One long side of the six-sided frame under a simulator's deck is needed, the side where the driver steps aboard with 1,200 N. Its centreline is 973 mm long between corners where the frame turns by 47.5 degrees at the front and 72.7 degrees at the rear; measured from the front corner, a joint plate supports its inner side up to 78 mm and a cross beam meets it at 737 mm. The deck lies on top and is held, together with an edge trim, by M4 screws at 52, 302, 552 and 802 mm, 2 mm outside the centreline; the frame is accelerated with the driver, so mass counts, and 20 are needed a year.

Between joint plate and cross beam the side spans about 644 mm unsupported. A 1,200 N step in the middle gives 1,200 × 0.644 / 4 = 193 N m.

A box tube of 30 × 50 × 4 mm, standing on edge, has a section modulus of 7,070 mm³, so the stress is 27 MPa. That is modest even beside a weld in 6061. The sag is about 0.5 mm. Aluminium keeps the moving mass down.

The tube is sawn from stock. Each end is mitred at half the frame's turn, 23.8 and 36.4 degrees, so it meets its neighbour face to face for welding.

The four M4 threads go straight into the 4 mm top wall, which gives more than five turns. They are drilled and tapped in a jig.

CAD program (CadQuery, mm):

```python
"""Left rim tube."""

import math
import cadquery as cq

CLOTH_T = 1
DECK = [(-545, -345), (-132, -586), (817, -291), (817, 291), (-132, 586), (-545, 345)]
BAND = (25, 50, 2)  # angle: flange, leg, wall
BAND_SCREW_IN = 16
BAND_SCREWS = (60, 310, 560, 810)  # along the long edge
SCREW_D = 4  # M4, threads at their major diameter
FRAME_TUBE = (30, 50, 4)

FRAME_INSET = BAND[2] + CLOTH_T

w, h, wall = FRAME_TUBE
distance = FRAME_INSET + w / 2  # from the deck's edge to the tube's centre line

before, start, end, after = (cq.Vector(*p) for p in DECK[:4])
along = end - start
# slopes of the two mitres, each halving a corner of the deck
start_slope = math.tan((start - before).getAngle(along) / 2)
end_slope = math.tan(along.getAngle(after - end) / 2)
length = along.Length - distance * (start_slope + end_slope)

# x runs along the tube from its mitred centre line, y points into the deck
outline = [
    (-w / 2 * start_slope, -w / 2),
    (length + w / 2 * end_slope, -w / 2),
    (length - w / 2 * end_slope, w / 2),
    (w / 2 * start_slope, w / 2),
]
screws = [(s - distance * start_slope, BAND_SCREW_IN - distance) for s in BAND_SCREWS]

bore = (
    cq.Workplane("YZ", origin=(-w, 0, 0))
    .rect(w - 2 * wall, h - 2 * wall)
    .extrude(length + 2 * w)
)

result = (
    cq.Workplane("XY")
    .polyline(outline)
    .close()
    .extrude(h / 2, both=True)
    .cut(bore)
    .copyWorkplane(cq.Workplane("XY", origin=(0, 0, h / 2)))
    .pushPoints(screws)
    .hole(SCREW_D, wall)
)
```
